A plastic ball cage, Ø49.3 inside and Ø56.1 outside, can creep out of its thin bearing, and this part must stop it from one side while turning with the bearing's cam at 3,000 rpm. It seats on the cam's collar, Ø48, round a Ø24 hub with a 0.2 mm fillet at its foot, and there three M2.5 × 5 screws on Ø31 enter threads 6.3 long, and six Ø5.5 grease passages on the same circle, 30° from the screws, must stay open. With the collar's face as zero, and up being the way from it into the collar, the cage's back starts 0.35 mm above it, beside an outer bearing ring that comes in to a radius of 28.2 mm; the only load is the cage's light push, in grease, and 6,000 pieces are wanted each year.

A flat plate does the job, and at this volume blanking it from strip is the cheapest way. The load is slight, so 1 mm of soft DC01 is enough, and it leaves 4 mm of each screw in the thread.

The outside is Ø54. That overlaps the cage's back by 2.35 mm all round and stays 1.2 mm inside the outer ring at its closest. Lying flat on the collar, the plate leaves the cage 0.35 mm of float, so the two don't rub all the time.

The Ø24.2 bore slips over the hub, and three Ø2.9 holes take the screws. The six grease holes are Ø4.5, smaller than the passages behind them, so a slight shift of the plate doesn't cover any of their opening. They leave 1.15 mm of metal to the bore, more than the sheet's thickness, which suits punching. Tumbling takes off the burrs, and also rounds the bore's edges by at least 0.2 mm, which clears the fillet at the hub's foot even where the plate touches the hub: sharp edges would ride on that fillet and hold the plate at least 0.03 mm off the collar. Both edges are rounded, so either face can seat.

The model, in FreeCAD:

```python
"""Cage stop. Its upper face, at z = STOP_T, seats on the collar's face; collar and cage lie above it."""

import math
import FreeCAD as App
import Part
from FreeCAD import Vector

CAM_PCD = 31
CAM_HOLES = 6
CAM_HOLE_ANGLE = 37.5
STOP_SCREWS = 3
STOP_SCREW_ANGLE = CAM_HOLE_ANGLE + 180 / CAM_HOLES
STOP_D, STOP_T, STOP_BORE, STOP_HOLE_D, STOP_VENT_D = 54, 1, 24.2, 2.9, 4.5
BORE_ROUND = 0.2  # at least, by tumbling: clears the fillet at the hub's foot


def polar(r, degrees):
    return Vector(r * math.cos(math.radians(degrees)), r * math.sin(math.radians(degrees)), 0)


def bolt_circle(pcd, count, first=0):
    return [polar(pcd / 2, first + 360 * k / count) for k in range(count)]


GREASE_HOLES = bolt_circle(CAM_PCD, CAM_HOLES, CAM_HOLE_ANGLE)
STOP_SCREW_HOLES = bolt_circle(CAM_PCD, STOP_SCREWS, STOP_SCREW_ANGLE)

plate = Part.makeCylinder(STOP_D / 2, STOP_T)
plate = plate.cut(Part.makeCylinder(STOP_BORE / 2, STOP_T))
for p in GREASE_HOLES:
    plate = plate.cut(Part.makeCylinder(STOP_VENT_D / 2, STOP_T, p))
for p in STOP_SCREW_HOLES:
    plate = plate.cut(Part.makeCylinder(STOP_HOLE_D / 2, STOP_T, p))

# both edges of the bore
bore_edges = [
    e for e in plate.Edges
    if isinstance(e.Curve, Part.Circle) and abs(e.Curve.Radius - STOP_BORE / 2) < 1e-6
]
result = plate.makeFillet(BORE_ROUND, bore_edges)
Part.show(result)
```
